Inside a plastic motor unit, one plate carries the gear motor and the layshaft. Datum: the middle of the unit, x sideways, z up.

- Case inside: 102 × 194 mm at the plate's front face, and 0.17 mm less each way at its rear face, by draft. It may locate the plate with four M3 screws through top and bottom at x = ±43, but must not carry gear forces.
- Those go to the parts on either side, whose faces lie at x = ±54. Each has a socket at z = 0, 11 mm across the plate's thickness and 20.2 mm high, with 6 mm free depth.
- Layshaft at (7.1, 0), in a ball bearing of 28 × 8 mm fitted from the rear. Its pinion drives a wheel on the +x side; their teeth meet at x = 24 and push the layshaft with up to 2 kN, up or down, and 0.7 kN toward −x.
- Motor at (−3.8, 49.8), 51 mm from the layshaft: 25 mm spigot, four M4 screws on a 34 mm square.
- M5 threads for a second bearing plate at (−38, 5), (−38, −55) and (14, −55).
- An M4 earth screw at (38, −78).
- Plugged leads pass between x = −30 and 14, around z = −78.
- 500 a year.

The gear force must bypass the case, so the plate itself reaches out through both sides. Two tenons 20 mm high stretch it to 118 mm and enter the sockets by 5 mm. They are close in height, where the force acts, and free across the plate. As the teeth meet at x = 24, the tenon at +x takes about 1.4 kN, and on 20 × 10 mm that is 7 MPa of shear. Tenons alone would slide in their sockets and leave the 0.7 kN toward −x to the case, as the plate's edge would push against its wall. So the tenon there has shoulders 50 mm high out to x = −53.9, which bear on the part outside. For them the case's designer is asked for an opening 52 mm high in that wall, clear over the plate's whole thickness. The part outside is 2.5 mm sheet between screws 232 mm apart, and would bend by more than 1 mm under this push. Its designer is asked to stiffen it to 0.1 mm, so that the plate moves by 0.2 mm at most and reaches neither the case's wall nor the end of its screws' play.

The rest of the plate is 100.8 × 193.2 mm. A height of 193.8 mm would fit at the front face, but at the rear face it would leave only 0.01 mm above and below, and jam in the case; 193.2 mm leaves 0.3 mm on each side there. The width leaves 0.5 mm at each end there: 101.6 mm would leave 0.1 mm, which is no more than the shoulders have, so the case's wall could still take the push.

The thickness of 10 mm comes from the bearing: an 8 mm seat and a 2 mm shoulder with a 22 mm hole. It also leaves 3.5 mm on each side of the M3 threads in the edges. The seat is bored to 27.985 mm for a press fit.

The outline and a 50 × 16 mm slot for the leads are laser-cut from aluminium. The motor's and the bearing's seats are then bored in one holding, because the 51 mm between them sets the mesh of the gears. The tenons are laser-cut 0.5 mm too high on each flank and milled to 20 mm in the same holding, since a laser's error of about 0.2 mm is too much for their 0.1 mm of play. The shoulders have no more, so their ends are cut 0.5 mm too long and milled there too. The 6 mm cutter runs on 3 mm into the edge beside each flank, as a radius left in the corner would catch on the socket's mouth and keep the shoulders from bearing.

The model, in FreeCAD, shows the plate as milled.

```python
"""Gear plate. Its tenons pass the gears' vertical force to the parts on either side of the case, and its shoulders the push toward -x.
x and z count from the middle of the unit, y from its front toward the rear: the plate lies at y = 97 to 107."""

import FreeCAD as App
import Part
from FreeCAD import Vector
from math import cos, radians, sin

SMALL_CLEAR = 4.5
FIT = 0.2
MECH_W = 85
OPERATOR_W = 108
SHAFT_X = -103.5
OPERATOR_X = SHAFT_X - (MECH_W + OPERATOR_W) / 2
DECK_H = 200
CASE_WALL = 3
LEAD_IN = 1
WHEEL_M, WHEEL_TEETH, PINION_TEETH, FIRST_M, FIRST_TEETH = 2, 72, 17, 1.5, 51
BEARING_W = 8
BEARING_LIP = 22
BEARING_SEAT = 27.985
MESH_SPREAD = 0.4  # the layshaft stands so much further from the wheel that it drives, for backlash
SEAM_Y = 97
GEAR_PLATE_T = 10
GEAR_PLATE_W = OPERATOR_W - 2 * CASE_WALL - 6 * FIT  # both leave room for the draft of the case
GEAR_PLATE_H = DECK_H - 2 * CASE_WALL - 4 * FIT
TENON_W = 20
TENON_OUT = 5
SHOULDER_H = 50
SHOULDER_X = OPERATOR_W / 2 - 0.1  # they bear on the part outside before the plate's edge meets the case
CUTTER_D = 6  # mills the tenons' flanks
MOTOR_Y = SEAM_Y + GEAR_PLATE_T
LAY_X = SHAFT_X - OPERATOR_X - WHEEL_M * (WHEEL_TEETH + PINION_TEETH) / 2 - MESH_SPREAD
MOTOR_ANGLE = 180 - 11 * 360 / FIRST_TEETH
MOTOR_REACH = FIRST_M * (FIRST_TEETH + PINION_TEETH) / 2
MOTOR_AT = (LAY_X + MOTOR_REACH * cos(radians(MOTOR_ANGLE)), MOTOR_REACH * sin(radians(MOTOR_ANGLE)))
MOTOR_SPIGOT = 25
MOTOR_SCREW = 17
MOTOR_SCREWS = [(MOTOR_AT[0] + x, MOTOR_AT[1] + z) for x in (-MOTOR_SCREW, MOTOR_SCREW) for z in (-MOTOR_SCREW, MOTOR_SCREW)]
PILLARS, LEAD_SLOT, GEAR_LUG = [(-38, 5), (-38, -55), (14, -55)], (-8, -78), (38, -78)
CASE_SCREW_X = 43


def rounded_plate(w, h, r):
    """A plate centred on the y axis, its four corner edges rounded."""
    box = Part.makeBox(w, GEAR_PLATE_T, h, Vector(-w / 2, SEAM_Y, -h / 2))
    return box.makeFillet(r, [e for e in box.Edges if e.BoundBox.YLength > GEAR_PLATE_T / 2])


def slot(length, w, at):
    """A round-ended slot along x, through the plate."""
    x, z = at
    r = w / 2
    a = length / 2 - r
    p1, p2 = Vector(x - a, SEAM_Y, z - r), Vector(x + a, SEAM_Y, z - r)
    p3, p4 = Vector(x + a, SEAM_Y, z + r), Vector(x - a, SEAM_Y, z + r)
    wire = Part.Wire([
        Part.LineSegment(p1, p2).toShape(),
        Part.Arc(p2, Vector(x + a + r, SEAM_Y, z), p3).toShape(),
        Part.LineSegment(p3, p4).toShape(),
        Part.Arc(p4, Vector(x - a - r, SEAM_Y, z), p1).toShape(),
    ])
    return Part.Face(wire).extrude(Vector(0, GEAR_PLATE_T, 0))


def hole(d, at, start=SEAM_Y):
    """A bore along y, from start to the motor's side."""
    return Part.makeCylinder(d / 2, MOTOR_Y - start, Vector(at[0], start, at[1]), Vector(0, 1, 0))


z = GEAR_PLATE_H / 2
plate = rounded_plate(GEAR_PLATE_W, GEAR_PLATE_H, 4)
shoulders = Part.makeBox(SHOULDER_X, GEAR_PLATE_T, SHOULDER_H, Vector(-SHOULDER_X, SEAM_Y, -SHOULDER_H / 2))
tenons = rounded_plate(OPERATOR_W + 2 * TENON_OUT, TENON_W, LEAD_IN)
part = plate.fuse(shoulders).fuse(tenons).removeSplitter()

cuts = [slot(50, 16, LEAD_SLOT)]
cuts.append(hole(MOTOR_SPIGOT, MOTOR_AT))
cuts += [hole(SMALL_CLEAR, at) for at in MOTOR_SCREWS]
cuts.append(hole(BEARING_LIP, (LAY_X, 0)))
cuts.append(hole(BEARING_SEAT, (LAY_X, 0), MOTOR_Y - BEARING_W))
cuts += [hole(5, at) for at in PILLARS]
cuts.append(hole(4, GEAR_LUG))
# The cutter's run-outs beside the tenons' flanks
cuts += [hole(CUTTER_D, (x, side * (TENON_W + CUTTER_D) / 2)) for x in (-SHOULDER_X, GEAR_PLATE_W / 2) for side in (-1, 1)]
for side in (-1, 1):
    for x in (-CASE_SCREW_X, CASE_SCREW_X):
        mouth, inward = Vector(x, (SEAM_Y + MOTOR_Y) / 2, side * z), Vector(0, 0, -side)
        cuts.append(Part.makeCylinder(3 / 2, 9, mouth, inward))
        cuts.append(Part.makeCylinder(2.5 / 2, 11, mouth, inward))

for tool in cuts:
    part = part.cut(tool)

result = part.removeSplitter()
Part.show(result)
```
